The shaft of a camera head's roll motor carries the whole camera cradle on one end and lets wires through its middle.

All stations are from the rear end, in mm.
- Rear bearing: bore 12, from 4 to 10, its inner ring clamped by an M12 x 0.75 nut behind it
- Front bearing: bore 15, from 24 to 31; the shaft enters both from the front
- Rotor cap: bore 17.5, from 31.7 to 36.5, permanent joint
- Cradle: centred by a 22 H8 bore, 3.3 deep, from 36.5 forward
- Wires: a ready-made lead whose plug is 7.2 x 3.2 must pass inside a sleeve with 0.4 walls
- Bending at the front bearing: 14.7 N m, when a hand leans on the cradle
- Turns ±60°, 300 shafts a year, no lubrication of the seats

The plug sets the bore. Its diagonal is √(7.2² + 3.2²) = 7.9 mm and the sleeve takes 0.8, so 9 mm passes it with 0.3 mm to spare; 8 mm would not.

With that bore, the 15 mm front journal has a section modulus of 288 mm³, and 14.7 N m gives 51 MPa. Stainless 303 carries this easily, turns cleanly and needs only passivating. Journals, press seat and thread are turned in one chucking to keep them concentric.

The diameters step up toward the front so that the shaft slides in from there: 12, then a 14.8 waist that clears the front bearing, then 15. The step at 10 mm is the shoulder for the nut's clamping. The press seat is 17.55 mm, 0.05 over its bore, and its rear end stops the front inner ring. A head 21.96 mm across and 3 mm long backs the cap and centres the cradle.

The model, in build123d:

```python
"""Hollow shaft."""

from build123d import *

LEAD_IN = 0.4
CRADLE_X = 44
FRONT_BEARING, FRONT_BEARING_X = (15, 28, 7, 19.2), 31.5  # 6902, pressed in
REAR_BEARING, REAR_BEARING_X = (12, 24, 6, 15.8), 11.5  # 6901; its outer ring slides
WAVE_X, HUB_END_X = REAR_BEARING_X + REAR_BEARING[2], FRONT_BEARING_X + FRONT_BEARING[2]
SHAFT_X, SHAFT_BORE, SHAFT_WAIST_D, SHAFT_SEAT_D, SHAFT_PRESS = 7.5, 9, 14.8, 17.5, 0.05
SHAFT_HEAD_D, SHAFT_HEAD_L, PILOT_PLAY = 22, 3, 0.04


def turned(outside, inside=()):
    """A half section of (diameter, z) corners, to revolve about z."""
    with BuildSketch(Plane.XZ) as section:
        with BuildLine():
            Polyline(*[(d / 2, z) for d, z in (*outside, *inside)], close=True)
        make_face()
    return section.sketch


def shaft_section():
    rear, front, seat, head, c = REAR_BEARING[0], FRONT_BEARING[0], SHAFT_SEAT_D + SHAFT_PRESS, SHAFT_HEAD_D - PILOT_PLAY, LEAD_IN
    end = CRADLE_X + SHAFT_HEAD_L
    outside = [(rear - 1, SHAFT_X), (rear, SHAFT_X + 0.5), (rear, WAVE_X), (SHAFT_WAIST_D - 2 * c, WAVE_X), (SHAFT_WAIST_D, WAVE_X + c), (SHAFT_WAIST_D, FRONT_BEARING_X - 1),
               (front, FRONT_BEARING_X - 0.5), (front, HUB_END_X), (seat - 0.6, HUB_END_X), (seat, HUB_END_X + 0.6), (seat, CRADLE_X), (head, CRADLE_X), (head, end - c), (head - 2 * c, end)]
    inside = [(SHAFT_BORE + 2 * c, end), (SHAFT_BORE, end - c), (SHAFT_BORE, SHAFT_X + c), (SHAFT_BORE + 2 * c, SHAFT_X)]
    return [[(d, x - SHAFT_X) for d, x in side] for side in (outside, inside)]


with BuildPart() as shaft:
    revolve(turned(*shaft_section()), Axis.Z)

result = shaft.part
```
